- Lower pane in the right wall of a robot packing cell; it keeps people out and lets them see in.
- Datum: the wall's middle and the floor, seen from outside.
- Held at two posts, with M5 threads at ±675, heights 310 and 650. There is no frame member between the posts here.
- A carton conveyor passes through, centred at -370: 302 mm wide, underside at 500. It is in place before the pane is fitted.
- Another pane starts at height 692 and closes round the conveyor from above.
- The cell's sills at front and back have their underside at 270.
- Temperature swing: 20 K. Load: a hand or knee pushing in.
- 60 a year.

Since the conveyor is already there, the pane must come up round it from below. So the opening is a notch, open at the top: 316 mm wide, from height 493 upward, with 7 mm clear beside and under the conveyor.

I rout it from 5 mm clear polycarbonate, which bends where acrylic would break. It is 1,390 mm wide and runs from 170 to 688, leaving a 4 mm gap to the upper pane. All corners are rounded to 6 mm, since a sharp notch corner starts cracks.

The lower edge lies below the sills because a slot over 180 mm high lets a whole body through (ISO 13857). Level with them, it would leave 270 mm open above the floor, 90 too many. The pane is thus 518 mm high, with 500 under the conveyor, so it goes in with its foot leaned out by 30 degrees. Like that it stands 470 mm high with its ribs. It is righted just outside the posts and then pushed in. The same gap of 270 mm runs under the sills and under the left wall's pane, and lets a body in there. I ask the cell's designer to close it down to 170 too.

Over 1,350 mm between screws a 20 K swing moves the pane 1,350 x 0.000065 x 20 = 1.8 mm. The holes are 7 mm for M5 screws, 1 mm of play each way at each end, so it can grow without buckling.

Its weakness is the long free span: four screws at the ends would leave the middle of a plain sheet soft. Even with its ends clamped at the posts, 100 N in the middle would bend all 518 mm of it by 100 x 1,300³ / (192 x 2,300 x 5,396) = 92 mm. It would stop only when the screws reach the ends of their holes, some 35 mm in, and that would open the seam to the upper pane to fingers.

So it has a rib: a strip of polycarbonate 50 x 6 mm and 1,290 long, cemented on edge to the inside at height 440, between the posts. At that height 100 N then bend it by about 8 mm.

A second strip of the same length runs along the foot, at height 180. Without it 270 mm of sheet would hang below the first rib. Even if all 1,300 mm between the posts bent as one, 100 N at the lower edge would push it in by 100 x 270³ / (3 x 2,300 x 13,542) = 21 mm, and a harder push would bend it up past the 180 mm limit. With the strip, and 140 mm of sheet counted with it, the edge gives 100 x 1,300³ / (48 x 2,300 x 222,800) = 9 mm.

These two alone would leave the top edge beside the conveyor too soft: 248 mm of sheet stand above the rib at 440. Even if all 862 mm between notch and post bent as one, 100 N at the edge would push it in by 100 x 248³ / (3 x 2,300 x 8,979) = 25 mm, and open the seam.

So I ask the conveyor's designer for a 40 x 40 mm steel angle, bolted upright to each side of the conveyor, behind the pane, flush with the posts' outer faces and from height 500 to 685, for the notch's edges to bear on. The long side also has a third rib of the same strip, 815 mm long at height 680, between angle and post. There 100 N then bend the edge by about 3 mm. Without the angles the seam beside the conveyor can still be pushed open. A push test on the first pane must confirm all three ribs.

CAD program (CadQuery, mm):

```python
"""Right skirt. It lies flat: x from the wall's middle, y is the height above the floor, z points out of the cell."""

import cadquery as cq

CELL = 1500
POST = 100
INNER = CELL / 2 - POST
GUARD_T, GUARD_SCREW_AT, GUARD_LAP = 5, 675, 45
SKIRT_ZS = (310, 650)
SKIRT_LOW, SKIRT_TOP = 170, 688  # a slot over 180 above the floor would let a body through
RIB, RIB_T = 50, 6
RIBS = [(0, 180, 1290), (0, 440, 1290), (235, 680, 815)]  # middle, height, length: two between the posts, one between the conveyor's angle and a post
PANE_HOLE = 7
LANE = 292
WHEEL_R = 78
CHAIN_T = 9
CARTON_Y = -370
CARTON_Z = 505
CARTON_SIZE = (378, 270, 412)
SIDES = (-1, 1)


def post_screws(heights):
    return [(s * GUARD_SCREW_AT, z) for s in SIDES for z in heights]


CARTON_WAY = (CARTON_Y - LANE / 2 - 12, CARTON_Y + LANE / 2 + 12, CARTON_Z - 12, CARTON_Z + WHEEL_R + CHAIN_T + CARTON_SIZE[2] + 12)

x0, x1, z0, z1 = CARTON_WAY
way = cq.Workplane("XY").box(x1 - x0, z1 - z0, GUARD_T, centered=False).translate((x0, z0, 0))
pane = (
    cq.Workplane("XY")
    .box(2 * (INNER + GUARD_LAP), SKIRT_TOP - SKIRT_LOW, GUARD_T, centered=(True, False, False))
    .translate((0, SKIRT_LOW, 0))
    .cut(way)
    .edges("|Z")
    .fillet(6)
)
for x, y, length in RIBS:  # strips of the same plastic, cemented on edge to the inside
    pane = pane.union(cq.Workplane("XY").box(length, RIB_T, RIB).translate((x, y, -RIB / 2)))

holes = cq.Workplane("XY").pushPoints(post_screws(SKIRT_ZS)).circle(PANE_HOLE / 2).extrude(GUARD_T)
pane = pane.cut(holes)  # M5, with room for the pane to grow

result = pane
```
